- Closes the underside of a robot arm's base and anchors the wiring that enters it.
- Datum: the base's axis and its underside, z = 0, which stands on a flat plate.
- The base has a round recess, 145 mm across and 6 mm deep, round a 126 mm opening. In its floor are four M4 threads on a 136 mm circle, at 45° to the base's sides. Their button heads are 2.2 mm high.
- On the inner face a strap presses nine cables down with 400 N in all. It is 38 mm wide inside and held by two M3 screws at x = -36, y = ±26 mm. The screws reach 3 mm below the strap.
- Indoors, dry inside. It comes off for work on the wiring.
- 400 a year.

The plate has to close the opening, carry the strap and stay inside the recess. A flat disc of DC01 does all three, laser-cut, tapped and zinc plated.

- **Thickness:** 3 mm. With 2.2 mm screw heads it fills 5.2 of the 6 mm recess, so nothing touches the surface below. It also gives the M3 screws six turns of thread, with no nuts to hold under the plate.
- **Strength:** the strap's 400 N over a 52 mm span bends the plate by about 3,300 N mm. If only a 24 mm wide strip carried that, it would see 92 N/mm².
- **Diameter:** 144 mm leaves 0.5 mm all round in the recess.
- **Holes:** four of 4.5 mm for the M4 screws, and two M3 threads right through.

It has no seal, so it does not keep liquid out.

The part in CadQuery (millimetres):

```python
"""Bottom plate. Here z = 0 is its lower face, which lies 3 mm above the base's underside."""

import cadquery as cq

CLEAR = {2.5: 2.9, 3: 3.4, 4: 4.5, 5: 5.5, 8: 9}
BOTTOM_D = 144
BOTTOM_T = 3
BOTTOM_PCD = 136
CLAMP_SPAN = 52
BASE_CLAMP_X = -36

BASE_CLAMP_HOLES = [(BASE_CLAMP_X, -CLAMP_SPAN / 2), (BASE_CLAMP_X, CLAMP_SPAN / 2)]

plate = (
    cq.Workplane("XY")
    .circle(BOTTOM_D / 2)
    .extrude(BOTTOM_T)
    .faces(">Z")
    .workplane(origin=(0, 0, BOTTOM_T))
    .polarArray(BOTTOM_PCD / 2, 45, 360, 4)
    .hole(CLEAR[4])
)

# clamp screws: M3, threads are plain
plate = (
    plate.faces(">Z")
    .workplane(origin=(0, 0, BOTTOM_T))
    .pushPoints(BASE_CLAMP_HOLES)
    .hole(3)
)

result = plate
```
